- Holds a cable conduit of 34 mm clear of a robot's swinging arm.
- It is screwed onto a level, machined pad on the robot's turning body. The pad narrows outward from 29 to 27 mm.
- Datum: the inner of two M6 screws; x runs outward along the pad. The other M6 is at x = 30, and the pad ends at x = 44.
- The conduit's clip hangs underneath, centred at x = 107, on two M4 at x = 80 and x = 134. The clip's foot is 20 mm wide and 68 mm long.
- The arm sweeps overhead, so nothing but screw heads may stand above this piece.
- Allow for a 100 N tug at the clip as the conduit flexes.
- Indoors, painted; 300 a year.

Pad and clip lie in line and at one level, so a straight flat bar does the job without a bend. It is S235, cut by laser and powder coated.

The tug acts 63 mm beyond the pad's end. On a bar 28 × 5 mm that gives 100 × 63 / 117 mm³ = 54 MPa, and the clip moves about 0.14 mm. The conduit stays where it was set.

The 5 mm also gives the M4 screws their thread. The clip is screwed up from below into the bar itself, with no nuts on top where the arm passes.

The bar is 155 mm long: 12 mm beyond the first M6, and 9 mm beyond the last M4. The M6 holes are 6.6 mm. Corners are rounded to 4 mm, as cables and hands come near them.

The model, in CadQuery:

```python
"""Conduit bracket.

The origin lies on the axis about which the robot's body turns, level with the bar's underside.
The brief's datum, the inner M6, is at (-25, -108), and the brief's x runs toward -Y.
"""

import cadquery as cq

CLEAR = {3: 3.4, 4: 4.5, 5: 5.5, 6: 6.6, 8: 9, 10: 11, 12: 13.5}

PLATE = 5
BRACKET_X = -25
BRACKET_SPOTS = [(BRACKET_X, -108), (BRACKET_X, -138)]

CLIP_Y, CLIP_SPOTS = -215, [(0, -27), (0, 27)]     # the clip hangs under its bracket, clear of the arm at its rear stop

result = (
    cq.Workplane("XY", origin=(BRACKET_X, CLIP_Y - 36, 0))
    .box(2 * 14, -96 - (CLIP_Y - 36), PLATE, centered=(True, False, False))
    .edges("|Z")
    .fillet(4)
    .faces(">Z")
    .workplane(origin=(0, 0, 0))
    .pushPoints(BRACKET_SPOTS)
    .hole(CLEAR[6])
    # M4 threads
    .faces(">Z")
    .workplane(origin=(BRACKET_X, CLIP_Y, 0))
    .pushPoints(CLIP_SPOTS)
    .hole(4)
)
```
